Two belts run along the left side of a robot's forearm head, and this cover keeps spatter off them. Taking the wrist axis as datum, x forward and z up, the head's flat face is bounded by tangent arcs: R56.5 at (0, 0), R196.5 at (-280, -90), R44.5 at (-332, 60), R28.5 at (-348, 34), and a hollow R201.5 at (-270, -188) mm. M4 threads are at (-367, 22), (-221, 13), (-109, -20), (5, -51.5), (52, 0), (8, 51.5), (-120, 74), (-244, 97) and (-357, 89). Pulleys turn at (0, 0), (-225, 54) and (-321, 58), with flange radii of 40, 31 and 15 mm, and reach 15.7 mm from the face. A 0.5 mm gasket lies between. The cover may stand out 25 mm at most, and will be knocked against the work. 300 a year.

Knocks and hot spatter rule out a thin plastic shell, and a deep-drawn sheet would need tools that 300 a year don't repay. I cast the cover in A356, rim down on one core, with a 4 mm wall.

It is 21 mm deep, so the room inside is 17 mm. With the gasket that leaves 1.8 mm over the highest turning part. The outline at the rim is the head's own, so that the two run on flush. The sides lean 3 degrees for the mould, and a 13 mm outer rounding lets the cover slide off whatever it touches.

Each screw sits in a scallop open to the side. The seat is 8 mm above the rim, so an M4 x 16 screw is enough and its head stays below the cover's face. The wall follows each scallop inside, which keeps it near 4 mm there too. Under each seat the foot is solid, though: 18 mm wide and 14 mm high as cast, 8 mm once milled. The foundry must feed or chill these nine feet, or they may shrink porous. Only the rim and the screw seats are milled.

The part in build123d (millimetres):

```python
"""Left cover: the right one, mirrored. The wrist axis is at x = 1070, y = 0; x is forward, y down, and z rises from the milled rim, away from the head."""

import math
from dataclasses import dataclass
from functools import cache
from build123d import *

FOREARM = 1070
GASKET = 0.5
STOCK = 3  # machining stock on castings
PITCH = {2.5: 0.45, 3: 0.5, 4: 0.7, 5: 0.8, 6: 1, 8: 1.25, 10: 1.5, 12: 1.75, 16: 2, 36: 1.5}
CLEARANCE = {2.5: 2.9, 3: 3.4, 4: 4.5, 5: 5.5, 6: 6.6, 8: 9, 10: 11, 12: 13.5, 16: 18}
CAP_HEAD = {2.5: (4.5, 2), 3: (5.5, 2.5), 4: (7, 3), 5: (8.5, 4), 6: (10, 5), 8: (13, 6), 10: (16, 8), 12: (18, 10), 16: (24, 14)}  # head, key
SPOT_FACE = {2.5: 5.5, 3: 6.5, 4: 8, 5: 10, 6: 11, 8: 15, 10: 18, 12: 20, 16: 33}
HEAD = [(722, 34, 30), (800, -188, -200), (FOREARM, 0, 58), (790, -90, 198), (738, 60, 46)]
HEAD_SIDE = 77
COVER_TOP = 98
COVER_WALL = 4


def plane(origin, z, x=None):
    return Plane(origin, x_dir=x or ((0, 1, 0) if z[0] else (1, 0, 0)), z_dir=z)


def up(z, x=0, y=0):
    return plane((x, y, z), (0, 0, 1))


def down(z, x=0, y=0):
    return plane((x, y, z), (0, 0, -1))


def right(w, x=0, z=0):
    """A face that looks to the robot's right, w from its middle: points on it are (x, z)."""
    return plane((x, -w, z), (0, -1, 0))


def polar(r, angle):
    return (r * math.cos(math.radians(angle)), r * math.sin(math.radians(angle)))


def ring(count, pcd, start=0):
    return [polar(pcd / 2, start + 360 * k / count) for k in range(count)]


def flipped(points):
    """The same points or circles, seen from the other side of their face."""
    return [(p[0], -p[1], *p[2:]) for p in reversed(points)]


def grown(circles, by):
    return [(x, y, r + by) for x, y, r in circles]


def hull(circles, z=0):
    """The outline that runs anticlockwise round circles (x, y, r); a negative r is a hollow curve."""
    if len(circles) == 1:
        return Wire.make_circle(circles[0][2], up(z, *circles[0][:2]))
    normals = []
    for (xa, ya, ra), (xb, yb, rb) in zip(circles, circles[1:] + circles[:1]):
        normals.append(math.atan2(yb - ya, xb - xa) - math.acos((ra - rb) / math.hypot(xb - xa, yb - ya)))
    spot = lambda c, a: Vector(c[0] + c[2] * math.cos(a), c[1] + c[2] * math.sin(a), z)
    edges = []
    for k, circle in enumerate(circles):
        a, b = normals[k - 1], normals[k]
        sweep = (b - a) % math.tau if circle[2] > 0 else -((a - b) % math.tau)
        edges.append(Edge.make_three_point_arc(spot(circle, a), spot(circle, a + sweep / 2), spot(circle, b)))
        edges.append(Edge.make_line(spot(circle, b), spot(circles[(k + 1) % len(circles)], b)))
    return Wire(edges)


def slab(circles, z0, z1, at=Plane.XY, draft=0, edge=0):
    """An outline drawn from z0 to z1, with draft toward z1 and that edge rounded."""
    if draft:
        solid = Solid.make_loft([hull(circles, z0), hull(grown(circles, -abs(z1 - z0) * math.tan(math.radians(draft))), z1)], ruled=True)
    else:
        solid = Solid.extrude(Face(hull(circles, z0)), (0, 0, z1 - z0))
    if edge:
        solid = solid.fillet(edge, solid.faces().sort_by(Axis.Z)[-1 if z1 > z0 else 0].edges())
    return solid.moved(at.location)


def contour(points):
    """A closed outline through points (x, y), or (x, y, radius) where the corner is rounded."""
    face = Face(Wire.make_polygon([(p[0], p[1], 0) for p in points]))
    for x, y, r in (p for p in points if len(p) == 3):
        face = face.fillet_2d(r, [min(face.vertices(), key=lambda v: math.hypot(v.X - x, v.Y - y))])
    return face


def prism(points, z0, z1, at=Plane.XY):
    return Solid.extrude(contour(points).moved(Location((0, 0, z0))), (0, 0, z1 - z0)).moved(at.location)


def spun(profile, at=Plane.XY):
    """A profile (radius, height) revolved about the normal of a face."""
    return Solid.revolve(contour(profile).moved(Plane.XZ.location), 360, Axis.Z).moved(at.location)


def rod(d, z0, z1, at=Plane.XY, xy=(0, 0)):
    return Solid.make_cylinder(d / 2, abs(z1 - z0), up(min(z0, z1), *xy)).moved(at.location)


def chamfered(profile):
    """A turned profile: a third number breaks that corner by so much."""
    points = []
    for before, point, after in zip(profile[-1:] + profile[:-1], profile, profile[1:] + profile[:1]):
        if not any(point[2:]):
            points.append(point[:2])
            continue
        for other in (before, after):
            share = point[2] / math.dist(point[:2], other[:2])
            points.append((point[0] + (other[0] - point[0]) * share, point[1] + (other[1] - point[1]) * share))
    return points


def half_section(profile):
    return Plane.XZ * contour(chamfered(profile))


@dataclass(frozen=True)
class Flat:
    """A milled face: the stock over it, within an outline. Unless it is walled, the cutter may run past the outline."""
    name: str
    at: Plane
    outline: list
    stock: float = STOCK + 1
    walled: bool = False
    island: float = 0

    def solids(self):
        stock = slab(self.outline, 0, self.stock + 1, self.at)
        return [stock - rod(self.island, -1, self.stock + 2, self.at) if self.island else stock]


@dataclass(frozen=True)
class Holes:
    """Drilled holes: plain, flat (a spot face or counterbore), reamed, or tapped to a depth."""
    name: str
    at: Plane
    points: list
    d: float
    depth: float
    thread: float = 0
    through: bool = False
    flat: bool = False
    reamed: bool = False
    above: float = 0
    point: float = 140

    @property
    def drill(self):
        return round(self.d - PITCH[self.d] + 0.01, 1) if self.thread else self.d

    def solids(self):
        r, core = self.d / 2, self.drill / 2
        if self.through or self.flat:
            end = [(r, -self.depth), (0, -self.depth)]
        else:
            end = [(r, -self.thread), (core, -self.thread)] * bool(self.thread) + [(core, -self.depth),
                                                                                   (0, -self.depth - core / math.tan(math.radians(self.point / 2)))]
        hole = spun([(0, self.above), (r, self.above), *end])
        return [hole.moved(self.at.location * Pos(*point)) for point in self.points]

    def listed(self):
        """These threads, as a bought unit declares them."""
        return [{"male": False, "d": self.d, "pitch": PITCH[self.d], "from": tuple(self.at.from_local_coords((*point, 0))),
                 "to": tuple(self.at.from_local_coords((*point, -self.thread)))} for point in self.points]


def tapped(name, at, points, d, thread, through=False, above=0):
    return Holes(name, at, points, d, thread if through else thread + math.ceil(2 * PITCH[d]), thread, through, above=above)


@dataclass(frozen=True)
class Screws:
    """A set of screws. at: the joint face, looking toward the heads; grip: what they clamp."""
    name: str
    d: int
    length: int
    at: Plane
    points: list
    grip: float
    standard: str = "ISO4762"

    def threads(self, at=None, through=0):
        """The tapped holes, blind or through a wall of that thickness."""
        depth = through or math.ceil(self.length - self.grip + 1.5 * PITCH[self.d])
        return tapped(self.name, at or self.at, self.points, self.d, depth, bool(through))

    def passes(self, at=None, sunk=0, beyond=0):
        """The clearance holes, with spot faces or counterbores where the heads are sunk."""
        seat = (at or self.at).offset(self.grip)
        holes = Holes(self.name, seat, self.points, CLEARANCE[self.d], self.grip + beyond, through=True)
        return [Holes(self.name, seat, self.points, SPOT_FACE[self.d], 0, flat=True, above=sunk)] * bool(sunk) + [holes]

    def fitted(self, frame):
        screw = make_screw(self.d, self.length, self.standard)
        return [frame * self.at.location * Pos(*point, self.grip) * screw for point in self.points]

    @property
    def copies(self):
        return each(self.name, len(self.points))


def each(name, count):
    return [f"{name}-{k + 1}" for k in range(count)]


def machine(cuts):
    """Takes the cuts from the piece that is being built."""
    for cut in cuts:
        add(cut.solids(), mode=Mode.SUBTRACT)


COVER_POINTS = [(703, 22), (849, 13), (961, -20), (1075, -51.5), (1122, 0), (1078, 51.5), (950, 74), (826, 97), (713, 89)]
RIGHT_COVER_SCREWS = Screws("Right cover screw", 4, 16, right(HEAD_SIDE + GASKET), COVER_POINTS, 8)
COVER_STOCK, SCALLOP = 4, 6


def scallops(outline, screws, r):
    """A notch round each screw, open to the rim."""
    rim = hull(outline)
    ways = [(rim.closest_points(Vertex(x, y, 0))[0] - Vector(x, y)).normalized() * 12 for x, y in screws.points]
    return [[(x, y, r), (round(x + way.X, 1), round(y + way.Y, 1), r)] for (x, y), way in zip(screws.points, ways)]


def cover_outer(outline, depth, edge, screws):
    floor = screws.grip + 2
    notches = [slab(notch, floor, depth + 1, draft=-1.5) for notch in scallops(outline, screws, SCALLOP)]
    return slab(outline, -COVER_STOCK, depth, draft=3, edge=edge).cut(*notches).solid()


def cover_room(outline, depth, edge, screws):
    posts = [slab(notch, -COVER_STOCK - 2, depth, draft=-1.5) for notch in scallops(outline, screws, SCALLOP + COVER_WALL - 0.8)]
    return slab(grown(outline, -COVER_WALL), -COVER_STOCK - 1, depth - COVER_WALL, draft=3, edge=edge - COVER_WALL).cut(*posts).solid()


def cover_cuts(outline, depth, edge, screws):
    seats = [Flat("screw seat", up(screws.grip), notch, 2, walled=True) for notch in scallops(outline, screws, SCALLOP - 0.9)]
    return [Flat("rim", down(0), flipped(grown(outline, 8)), COVER_STOCK + 0.5), *seats, *screws.passes(up(0))]


RIGHT_COVER = (grown(HEAD, -1.2), COVER_TOP - HEAD_SIDE, 13, RIGHT_COVER_SCREWS)


@cache
def make_right_cover():
    with BuildPart() as cover:
        add(cover_outer(*RIGHT_COVER))
        add(cover_room(*RIGHT_COVER), mode=Mode.SUBTRACT)
        machine(cover_cuts(*RIGHT_COVER))
    return cover.part


def hexagon(flats):
    return ring(6, flats / math.cos(math.radians(30)))


@cache
def make_screw(d, length, standard="ISO4762"):
    head, key = CAP_HEAD[d]
    shank = [(0, -length), (d / 2, -length, min(0.12 * d, 0.6)), (d / 2, 0)]
    with BuildPart() as screw:
        if standard == "ISO4017":
            revolve(half_section([*shank, (0, 0)]), Axis.Z)
            add(prism(hexagon(head), 0, 0.63 * d))
        else:
            crown, key = {"ISO4762": ([(head / 2, 0), (head / 2, d, d / 10), (0, d)], key), "ISO4026": ([(0, 0)], d / 2),
                          "ISO7380": ([(0.95 * d, 0), (0.95 * d, 0.08 * d), (0.86 * d, 0.22 * d), (0.39 * d, 0.55 * d), (0, 0.55 * d)],
                                      0.6 * d)}[standard]
            revolve(half_section([*shank, *crown]), Axis.Z)
            add(prism(hexagon(key), crown[-1][1] - (0.55 if standard == "ISO4762" else 0.36) * d, d + 1), mode=Mode.SUBTRACT)
    return screw.part


with BuildPart() as cover:
    add(make_right_cover())
    mirror(about=Plane.XZ, mode=Mode.REPLACE)

result = cover.part
```
